A robot carries its overview camera on a pole, a 32 mm tube with a 2 mm wall, standing on a 4 mm aluminium deck. This foot joins the two. On the pole's axis the deck has a cable socket with a 19 mm flange; its plug and lead go up inside the pole, so the foot must pass over them. The camera's middle is 471 mm above the deck and may be shoved sideways with 100 N. Rain and hosing must not get in at the joint. We build 120 robots a year with one mast each, and a damaged mast should come off from above.

The shove bends the joint with 100 × 0.471 = 47 N·m. A plug inside the tube takes this without adding a collar outside. It is 27.8 mm across, 0.2 mm under the tube's bore for glue, and 35 mm of it stand in the tube. Its 20 mm bore clears the socket. The plug then sees 47,000/1,544 = 30 MPa, modest for 6061.

The flange is 58 mm across and 5 mm thick, and the tube's end stands on it. Four 4.5 mm holes on a 46 mm circle, outside the pole, let M4 screws go into the deck from above. Tilting about the flange's edge loads the far two with about 47/0.045/2 = 520 N each.

All of it is round, so it is turned and then drilled. The flat underside takes sealant, and anodising protects the rest.

The model, in CadQuery:

```python
"""Mast foot."""

import cadquery as cq

CLEAR = {2: 2.4, 2.5: 2.9, 3: 3.4, 4: 4.5, 5: 5.5, 6: 6.6, 8: 9}
LEAD_IN = 0.5
POLE_D = 32
POLE_WALL = 2
MAST_FOOT_D, MAST_FOOT_T, MAST_PCD = 58, 5, 46

POLE_PLUG = POLE_D - 2 * POLE_WALL - 0.2

foot = (
    cq.Workplane("XZ")
    .polyline([
        (20 / 2, LEAD_IN),
        (20 / 2 + LEAD_IN, 0),
        (MAST_FOOT_D / 2, 0),
        (MAST_FOOT_D / 2, MAST_FOOT_T - 1),
        (MAST_FOOT_D / 2 - 1, MAST_FOOT_T),
        (POLE_PLUG / 2, MAST_FOOT_T),
        (POLE_PLUG / 2, 40 - 1),
        (POLE_PLUG / 2 - 1, 40),
        (20 / 2 + LEAD_IN, 40),
        (20 / 2, 40 - LEAD_IN),
    ])
    .close()
    .revolve(360, (0, 0, 0), (0, 1, 0))
)

holes = (
    cq.Workplane("XY")
    .polarArray(MAST_PCD / 2, 45, 360, 4)
    .circle(CLEAR[4] / 2)
    .extrude(MAST_FOOT_T)
)

result = foot.cut(holes)
```
